This sled carries the customer's load along a rail beside an air cylinder, over a 350 mm stroke on 548.4 mm of rail, with a 5 mm cover on each end that must not run off the rail. Seen from the bore axis, the rail is 67 mm wide with its mid-height at 40.5 mm, and four plastic slides on its 45° bevels have square backs that need a corner 9 mm from mid-height and 35 mm from the rail's centre plane. On the slot side, the 35 mm face is that of a 3 mm steel strip behind the slides, which needs room behind it for adjustment. Thrust of up to 643 N comes from two blocks 44 mm apart, 36 mm wide and centred over the bore, standing from 38 to 48 mm above the axis on the slot side, at right angles to the rail; their screw holes are slotted, so that each block is set against the sled without play. Load plates use M6 screws at 40 mm pitch in two rows 64 mm apart and bring 925 N; slide play must be adjustable from outside, and 5,000 sleds a year are built. A 5 mm drive-in nipple at mid-length in each flank greases the slides, and two M5 screws hold each cover, 70 mm apart and 55.5 mm from the bore axis on the rail's side.

The slide channels run the full length, so the sled is a 6063-T6 extrusion that wraps the rail. The rail less the stroke leaves 198.4 mm; with two 5 mm covers, a length of 185 mm keeps 1.7 mm in hand at each end.

One flank is extruded as a long leg and milled back to a tongue 44 mm wide and 8 mm thick, reaching 18 mm past the bore axis between the drive blocks. Thrust bends it across its width: 643 N × 27.5 mm over 8 × 44² / 6 gives 7 MPa.

The load face is 84 mm wide with ten M6 threads. The wall is 12.5 mm thick there and the threads open into the slide channels, so long screws must be avoided: they would press on the slides and jam the sled. A load plate's screws may enter the sled by 12 mm at most, and the manual must say so. Eight M5 threads in the slot-side flank take set screws that press the slides, through the steel strip, against the rail. Keyways in the channels keep the slides in when the sled is off the rail.

The model, in build123d:

```python
"""Carriage. The origin is on the bore axis at mid-length; X runs along the rail, which lies toward -Y, and Z points to the slot side."""

from math import radians, tan
from build123d import *

DIE_R = 0.4  # least corner of an extrusion
PITCH = {2.5: 0.45, 3: 0.5, 4: 0.7, 5: 0.8, 6: 1}  # ISO metric coarse
POINT, SINK = 140, 0.3  # carbide drills; the countersink on a thread
RAIL_TOP = 48
RAIL_BEVEL = 7
RAIL_LAND = 1
RAIL_MID = RAIL_TOP - RAIL_BEVEL - RAIL_LAND / 2
CARRIAGE_L, FACE, FACE_W, CARRIAGE_BACK, FLANK, FLANK_BEVEL = 185, 62, 84, 27.5, 47, 6
LOAD_PITCH, LOAD_ROWS, LOAD_HOLES = 40, 64, 5
TONGUE_W, TONGUE_T, TONGUE_END, TONGUE_R = 44, 8, 18, 3.5
PROFILE_BACK = 35
PROFILE_HALF = 9
LIP_Z = 24.5
LEDGE_Z, LEDGE_W, KEYWAY_TOP, KEYWAY_DEPTH = 25.8, 1, 28.4, 1  # keyways that hold the slide profiles, with room to adjust them
ADJUST_PITCH = 49
ADJUST_ROWS = 12
NIPPLE_D = 5
NIPPLE_SEAT_D = 7
NIPPLE_SEAT = 1.8
COVER_SCREW_Y = 55.5
COVER_SCREW_GRID = 70
COVER_THREAD = 6.4


def spaced(count, pitch):
    return [(k - (count - 1) / 2) * pitch for k in range(count)]


SIDES = (1, -1)
LOAD_GRID = [(x, z) for z in spaced(2, LOAD_ROWS) for x in spaced(LOAD_HOLES, LOAD_PITCH)]
ADJUST_GRID = [(x, y - RAIL_MID) for y in spaced(2, ADJUST_ROWS) for x in spaced(4, ADJUST_PITCH)]
COVER_SCREWS = [(-COVER_SCREW_Y, z) for z in spaced(2, COVER_SCREW_GRID)]
ON_BASE = (Align.CENTER, Align.MIN)


def slope(angle):
    return tan(radians(angle))


def turned(points):
    """A solid of revolution about Z from (radius, z) points."""
    with BuildPart() as p:
        with BuildSketch(Plane.XZ):
            Polygon(*points, align=None)
        revolve(axis=Axis.Z)
    return p.part


def tapped(d, depth, sink=SINK, blind=True):
    """A coarse thread down from z = 0, with its countersink; a blind one is drilled 1.5 pitches deeper."""
    core, run_out = (d - PITCH[d]) / 2, depth + 1.5 * PITCH[d]
    mouth = [(d / 2 + sink, 0), (d / 2, -sink)] if sink else [(d / 2, 0)]
    end = [(core, -depth), (core, -run_out), (0, -run_out - core / slope(POINT / 2))] if blind else [(0, -depth)]
    return turned([(0, 0), *mouth, (d / 2, -depth), *end])


def outward(side, x, about=Axis.Z):
    """The place of an end piece at x from the middle: its Z points out of the end, its X is across.
    Turned about Y, as here, its Y points toward the slot at the first end and away from it at the other."""
    turn = Location((0, 0, 0), about.direction, 0 if side > 0 else 180)
    return turn * Plane.YZ.offset(x).location


def carriage_section():
    """As extruded, with the long leg that the tongue is cut from."""
    roof, lip, inner = -RAIL_MID - PROFILE_HALF, -RAIL_MID + PROFILE_HALF, FLANK - TONGUE_T
    outside = [(-FACE, -FACE_W / 2), (-CARRIAGE_BACK, -FACE_W / 2)], [(-CARRIAGE_BACK, inner), (TONGUE_END, inner), (TONGUE_END, FLANK), (FLANK_BEVEL - FACE, FLANK), (-FACE, FACE_W / 2)]
    wall = lambda y, out, floor: [(y - out * LEDGE_W, LEDGE_Z), (y + out * KEYWAY_DEPTH, LEDGE_Z), (y + out * KEYWAY_DEPTH, KEYWAY_TOP), (y, KEYWAY_TOP), (y, floor)]
    channel = lambda floor: [(-CARRIAGE_BACK, LIP_Z), (lip - LEDGE_W, LIP_Z), *wall(lip, 1, floor), *wall(roof, -1, floor)[::-1]]
    with BuildSketch() as s:
        Polygon(*outside[0], *[(y, -z) for y, z in channel(PROFILE_BACK)], *channel(inner)[::-1], *outside[1], align=None)
        fillet(s.vertices(), DIE_R)
    return s.sketch


def nipple_places():
    return [Pos(0, -RAIL_MID, FLANK), Pos(0, -RAIL_MID, -FACE_W / 2) * Rot(180, 0, 0)]


with BuildPart() as p:
    with BuildSketch(Plane.YZ):
        add(carriage_section())
    extrude(amount=CARRIAGE_L / 2, both=True)
    with BuildSketch(Plane.XY.offset(FLANK - TONGUE_T - 1)):  # the leg is cut back to the tongue
        with Locations(*[(s * (TONGUE_W + CARRIAGE_L) / 2, -CARRIAGE_BACK) for s in SIDES]):
            RectangleRounded(CARRIAGE_L, FACE_W, TONGUE_R, align=ON_BASE)
    extrude(amount=TONGUE_T + 1, mode=Mode.SUBTRACT)
    with Locations(Plane.XZ.offset(FACE)):
        with Locations(*LOAD_GRID):
            add(tapped(6, FACE - RAIL_MID - PROFILE_HALF, blind=False), mode=Mode.SUBTRACT)
    with Locations(*[(x, y, FLANK) for x, y in ADJUST_GRID]):
        add(tapped(5, TONGUE_T, sink=0, blind=False), mode=Mode.SUBTRACT)
    with Locations(*nipple_places()):
        CounterBoreHole(NIPPLE_D / 2, NIPPLE_SEAT_D / 2, NIPPLE_SEAT, depth=TONGUE_T + 1)
    with Locations(*[outward(side, CARRIAGE_L / 2, Axis.Y) for side in SIDES]):
        with Locations(*COVER_SCREWS):
            add(tapped(5, COVER_THREAD), mode=Mode.SUBTRACT)

result = p.part
```
